In a milling motor, a fan pulls air forward through the windings and blows it out of vents in the front cover. Something must stop the blown air from slipping back to the fan's inlet. Sizes in mm; x runs rearward from the motor's clamping face.

- Fan: 54 diameter, up to 25,000 rpm. Its blades stand from x = 46.5 to 51.5, between radii 20 and 27. The vents lie at x = 44.8 to 49.
- Housing: begins at x = 49 with a recess of radius 32, 1.2 deep; behind it the bore's radius is 31. At 30, 150 and 270 degrees, flats 30 from the axis cut across both.
- Front cover: between the vents, its rear edge closes the recess from radius 30.6 outward.
- Flange: three toes, 6.8 wide, reach to x = 51 at radius 28 to 30, in line with the flats.
- Live field windings begin at x = 55.5.
- It goes in by hand before the fan, and must not rattle loose.
- Annual quantity: 20,000.

I close the space behind the blades with a flat ring and leave only a 42 mm eye, so air can reach the fan from the windings but blown air cannot easily return. The ring's face stands 0.7 mm behind the blades. It is 1.4 mm thick and ends 1.9 mm ahead of the windings.

A low wall round the ring catches the air thrown off by the rear half of the blades. It widens toward the front, from radius 28.5 to about 29.5, and so leads this air to the vents and also draws from the mould.

The guide needs no screws. A lip 1.2 mm thick fills the housing's recess, and the cover traps it there. Wall and lip are interrupted by three gaps 23 mm wide. They clear the flange's toes and the housing's flats, which are 22.3 mm wide in the recess, and they keep the guide from turning. The ring runs on behind the gaps, though, and has to pass the flats there. Its rim therefore narrows to radius 29 at the rear edge, which leaves about 0.25 mm of clearance at the ring's front face. With a rear edge of 29.5, the rim's radius at that face would be 30.04, and it would bite about 0.04 mm into each flat.

Live windings are close, so it is moulded in flame-retardant PA6-GF30. The gate sits on a small flat of the lip, where its scar stays clear of the housing.

CAD program (FreeCAD, mm):

```python
"""Air guide."""

import math

import FreeCAD as App
import Part
from FreeCAD import Vector

REGISTER_R = 30
JOINT = 49
LOBES = (30, 150, 270)
BORE_R = 31
FAN_END = 51.5
FAN_R = 27
BLADE_L = 7
GUIDE_X, GUIDE_R, GUIDE_LIP = FAN_END + 0.7, 32, 1.2
X_AXIS = Vector(1, 0, 0)


def turned(*points):
    """The solid of revolution about X with this outline of (x, radius)."""
    # drawn towards -Z, so that the seam falls in a gap for a toe
    outline = [Vector(x, 0, -r) for x, r in points]
    face = Part.Face(Part.makePolygon(outline + outline[:1]))
    return face.revolve(Vector(0, 0, 0), X_AXIS, 360)


def rectangle(x, radial, tangential):
    """Wire square to the spindle at x, centred on the register radius along Y."""
    y0, y1 = REGISTER_R - radial / 2, REGISTER_R + radial / 2
    z = tangential / 2
    return Part.makePolygon([
        Vector(x, y0, -z),
        Vector(x, y1, -z),
        Vector(x, y1, z),
        Vector(x, y0, z),
        Vector(x, y0, -z),
    ])


def guide_room():
    """The fan's room, with gaps for the flange's toes."""
    room = turned((JOINT, 0), (JOINT, BORE_R - 1.5), (GUIDE_X, BORE_R - 2.5), (GUIDE_X, 0))
    # the gaps widen by 4 degrees a side towards the joint
    growth = 2 * (GUIDE_X - JOINT) * math.tan(math.radians(4))
    gap = Part.makeLoft(
        [rectangle(GUIDE_X, 10, 23), rectangle(JOINT, 10 + growth, 23 + growth)],
        True,
        True,
    )
    gaps = [gap.rotated(Vector(0, 0, 0), X_AXIS, angle) for angle in LOBES]
    return room.multiFuse(gaps).removeSplitter()


lip, back, eye = JOINT + GUIDE_LIP, GUIDE_X + 1.4, FAN_R - BLADE_L + 1
# the rim narrows rearward, to clear the housing's flats behind the gaps
guide = turned((JOINT, eye), (JOINT, GUIDE_R - 0.15), (lip, GUIDE_R - 0.15), (lip, BORE_R - 0.2), (back, BORE_R - 2), (back, eye))
guide = guide.cut(guide_room())
# a flat on the lip keeps the gate's scar off the housing
guide = guide.cut(Part.makeBox(10, 80, 10, Vector(JOINT - 2, -40, BORE_R)))

result = guide.removeSplitter()
Part.show(result)
```
